- Job: keep the copper of a stepper motor off its iron at one end of the stator, and guide the wire while it is wound.
- Datum: stator end face and motor axis. The stack is 77 mm long with eight slots: necks 5.5 mm wide, slot bottoms flat at 25 mm from the axis, pole shoes from 19.1 mm inward at the neck, their backs falling away toward the bore at 17°, mouths 2.3 mm wide for the winding needle.
- Wire: 0.5 mm, 42 turns a pole; the coil ends build up 3.6 mm. Wires crossing from coil to coil need something to hook round.
- Room: outside a bearing boss of 36.7 mm diameter, inside an octagon 25.6 mm from axis to flats, 8.6 mm high.
- The other end of the stator needs the same cover, from the same tool. There it also carries a 1.2 mm circuit board clear of the coils, and lets a 5 mm cable in from one side, its axis 5.75 mm from the stack. The board covers only the half ring away from the cable.
- Up to 130 °C, 48 V.
- 20,000 a year for this end, and as many for the other.

One shape has to line slots, guide wire and carry a board, so I mould it in PA6-GF30, which stays stiff when hot and flows into thin walls.

Eight legs go into the slots. They are 38 mm long, so two opposed parts cover 76 of the 77 mm. Walls are 0.9 mm with 0.1 mm of play to the iron. A draft of 0.5° draws the tips in by 0.33 mm, so the copper is planned 1.35 mm from the iron. Each leg is open at the slot mouth for the needle.

On the 0.9 mm end plate, edges under the wire are rounded to 0.5 mm. The coil ends reach 4.5 mm above the stack. Inner guards 4.6 mm high keep them off the bearing boss, and an outer wall of 5.2 mm holds the board clear of them.

Eight pins of 1.6 mm stand 8.2 mm high. At one end, seven of them hook the crossing wires. At the other, four pass through the board and leave enough tip to melt over it. A 13 mm gap in the wall lets the cable in.

The part in FreeCAD (millimetres):

```python
"""Front insulator. End frame of the stator; z runs outward from the stack, and the legs line the slots."""

import math

import FreeCAD as App
import Part
from FreeCAD import Vector

POCKET = 25.9  # axis to the flats of the octagonal room for the coil ends, at its open side; it narrows to 25.6
LEAD_IN = 0.3
BORE = 35
POLES = 8
POLE_STEP = 360 / POLES
POLE_W = 5.5  # carries the flux of 3 N m
POLE_ROOT = 19.1  # axis to where the neck meets the shoe
SHOE_ANGLE = 17
YOKE = 25  # axis to the bottom of the slots
SLOT_R = 0.4
MOUTH = 2.3  # passes the winding needle
LEG_PLAY = 0.1
LEG_T = 0.9
LEG_L = 38  # the legs of the two insulators almost meet
LEG_DRAFT = 0.5
PLATE_T = 0.9
LINING = LEG_PLAY + LEG_T  # iron to the inside of a leg, at its root
WINDOW_R = 0.5  # the wire bends over this edge
WALL_IN = 24.25
WALL_OUT = 25.3
WALL_H = 5.2  # holds the board and its solder clear of the coil ends
WALL_GAP_W = 13  # lets the cable in
WALL_GAP_H = 2
GUARD_IN = 18.5
GUARD_T = 0.95
GUARD_W = 10.4
GUARD_H = 4.6
GUARD_CORNER = 1.5
PIN_D = 1.6  # hooks the crossovers in front, carries the board behind
PIN_H = 8.2
PIN_R = 24.2
RIB_W = 1.8
MOULD_DRAFT = 0.6
BOARD_T = 1.2  # its plated holes are the solder seats

ORIGIN, AXIS = Vector(0, 0, 0), Vector(0, 0, 1)


def polar(radius, angle):
    return radius * math.cos(math.radians(angle)), radius * math.sin(math.radians(angle))


def turned(point, angle):
    c, s = polar(1, angle)
    return (point[0] * c - point[1] * s, point[0] * s + point[1] * c, *point[2:])


def tan(angle):
    return math.tan(math.radians(angle))


POLE_ANGLES = [k * POLE_STEP for k in range(POLES)]
PINS = [polar(PIN_R, pole + POLE_STEP / 2) for pole in POLE_ANGLES]


def closed(points):
    return Part.makePolygon(points + points[:1])


def around(shape):
    """One copy for each pole."""
    return [shape.rotated(ORIGIN, AXIS, pole) for pole in POLE_ANGLES]


def octagon(apothem, z=0):
    radius = apothem / math.cos(math.radians(POLE_STEP / 2))
    return closed([Vector(*polar(radius, pole + POLE_STEP / 2), z) for pole in POLE_ANGLES])


def slot_corners(inset=0):
    """Half of the slot beside the pole on +x, so far inside the iron: mouth, neck root, neck top, slot middle."""
    side, bottom, middle = POLE_W / 2 + inset, YOKE - inset, tan(POLE_STEP / 2)
    root = POLE_ROOT + inset * tan(45 - SHOE_ANGLE / 2)
    mouth = (root + side * tan(SHOE_ANGLE)) / (1 + middle * tan(SHOE_ANGLE))
    return [(mouth, mouth * middle), (root, side), (bottom, side), (bottom, bottom * middle)]


def slot_room(inset=0, corner_r=0):
    """One slot without its mouth."""
    half = slot_corners(inset)
    other = [turned((u, -v), POLE_STEP) for u, v in half[2:0:-1]]
    points = [Vector(u, v, 0) for u, v in half + other]
    if not corner_r:
        return closed(points)
    edges, last = [], points[0]
    for before, corner, after in zip(points, points[1:], points[2:] + points[:1]):
        a, b = (before - corner).normalize(), (after - corner).normalize()
        angle = a.getAngle(b) / 2
        start = corner + a * (corner_r / math.tan(angle))
        end = corner + b * (corner_r / math.tan(angle))
        middle = corner + (a + b).normalize() * (corner_r / math.sin(angle) - corner_r)
        edges.append(Part.LineSegment(last, start).toShape())
        edges.append(Part.Arc(start, middle, end).toShape())
        last = end
    edges.append(Part.LineSegment(last, points[0]).toShape())
    return Part.Wire(edges)


def slot_mouth(grow=0):
    inner, outer, side = BORE / 2 - 1, 2 * POLE_ROOT - BORE / 2 + 1, MOUTH / 2 + grow
    corners = [(inner, -side, 0), (outer, -side, 0), (outer, side, 0), (inner, side, 0)]
    return closed([Vector(*turned(p, POLE_STEP / 2)) for p in corners])


def rib(grow=0):
    """Parts the two coil sides in a slot, and carries a pin."""
    side, outer = RIB_W / 2 + grow, PIN_R + 2 * RIB_W
    corners = [(PIN_R, -side, 0), (outer, -side, 0), (outer, side, 0), (PIN_R, side, 0)]
    a, b, c, d = [Vector(*turned(p, POLE_STEP / 2)) for p in corners]
    tip = Vector(*turned((PIN_R - side, 0, 0), POLE_STEP / 2))
    return Part.Wire([
        Part.LineSegment(a, b).toShape(),
        Part.LineSegment(b, c).toShape(),
        Part.LineSegment(c, d).toShape(),
        Part.Arc(d, tip, a).toShape(),
    ])


def leg_prism(section):
    """As long as a leg; the section is a function of how far the draft has moved its sides."""
    tip = section(LEG_L * tan(LEG_DRAFT)).translated(Vector(0, 0, -LEG_L))
    return Part.makeLoft([section(0), tip], True, True)


def leg_blank():
    """The leg in one slot, not yet hollow."""
    room = leg_prism(lambda d: slot_room(LEG_PLAY + d, SLOT_R - d))
    return room.cut(leg_prism(slot_mouth))


def leg_hollow():
    """The room for two coil sides, parted by the rib that carries a pin."""
    return leg_prism(lambda d: slot_room(LINING + d)).cut(leg_prism(rib))


def plate_prism(wire):
    return Part.Face(wire).extrude(Vector(0, 0, PLATE_T))


lean = (WALL_H - PLATE_T) * tan(MOULD_DRAFT)

leg = leg_blank().cut(leg_hollow())

# guard
profile = Part.Face(closed([
    Vector(GUARD_IN, 0, PLATE_T),
    Vector(GUARD_IN + GUARD_T, 0, PLATE_T),
    Vector(GUARD_IN + GUARD_T - lean, 0, GUARD_H),
    Vector(GUARD_IN + lean, 0, GUARD_H),
]))
guard = profile.rotated(ORIGIN, AXIS, -POLE_STEP / 2).revolve(ORIGIN, AXIS, POLE_STEP)
half = [(GUARD_W / 2, PLATE_T), (GUARD_W / 2 - 2 * lean, GUARD_H - GUARD_CORNER), (GUARD_W / 2 - GUARD_CORNER, GUARD_H)]
outline = closed([Vector(0, v, z) for v, z in half + [(-v, z) for v, z in reversed(half)]])
guard = guard.common(Part.Face(outline).extrude(Vector(YOKE, 0, 0)))

# pin
seat = WALL_H + BOARD_T
pin = Part.makeCone(PIN_D / 2 + lean, PIN_D / 2, seat - PLATE_T, Vector(0, 0, PLATE_T))
pin = pin.fuse(Part.makeCone(PIN_D / 2, PIN_D / 2 - LEAD_IN, PIN_H - seat, Vector(0, 0, seat)))

# plate
window = plate_prism(slot_room(LINING)).cut(plate_prism(rib()))
mouth = plate_prism(slot_mouth())
bore = Part.makeCylinder(GUARD_IN, PLATE_T).rotated(ORIGIN, AXIS, POLE_STEP / 2)  # its seam falls in a mouth
plate = plate_prism(octagon(WALL_OUT)).cut(bore)
plate = plate.cut(around(window)).cut(around(mouth)).removeSplitter()
flank = YOKE - LINING - slot_corners(LINING)[1][0]
plate = plate.makeFillet(WINDOW_R, [
    e for e in plate.Edges
    if math.isclose(e.CenterOfMass.z, PLATE_T, abs_tol=1e-4) and math.isclose(e.Length, flank, abs_tol=1e-4)
])

# wall
wall = Part.makeLoft([octagon(WALL_OUT, PLATE_T), octagon(WALL_OUT - lean, WALL_H)], True, True)
wall = wall.cut(Part.makeLoft([octagon(WALL_IN, PLATE_T), octagon(WALL_IN + lean, WALL_H)], True, True))
gap_top = WALL_GAP_W / 2
gap_bottom = gap_top - (WALL_H - WALL_GAP_H) / tan(80)
gap = Part.Face(closed([
    Vector(-gap_bottom, 0, WALL_GAP_H),
    Vector(gap_bottom, 0, WALL_GAP_H),
    Vector(gap_top, 0, WALL_H),
    Vector(-gap_top, 0, WALL_H),
]))
wall = wall.cut(gap.extrude(Vector(0, -POCKET, 0)))

pins = [pin.translated(Vector(x, y, 0)) for x, y in PINS]
insulator = plate.multiFuse([wall] + around(leg) + around(guard) + pins).removeSplitter()

result = insulator
Part.show(result)
```
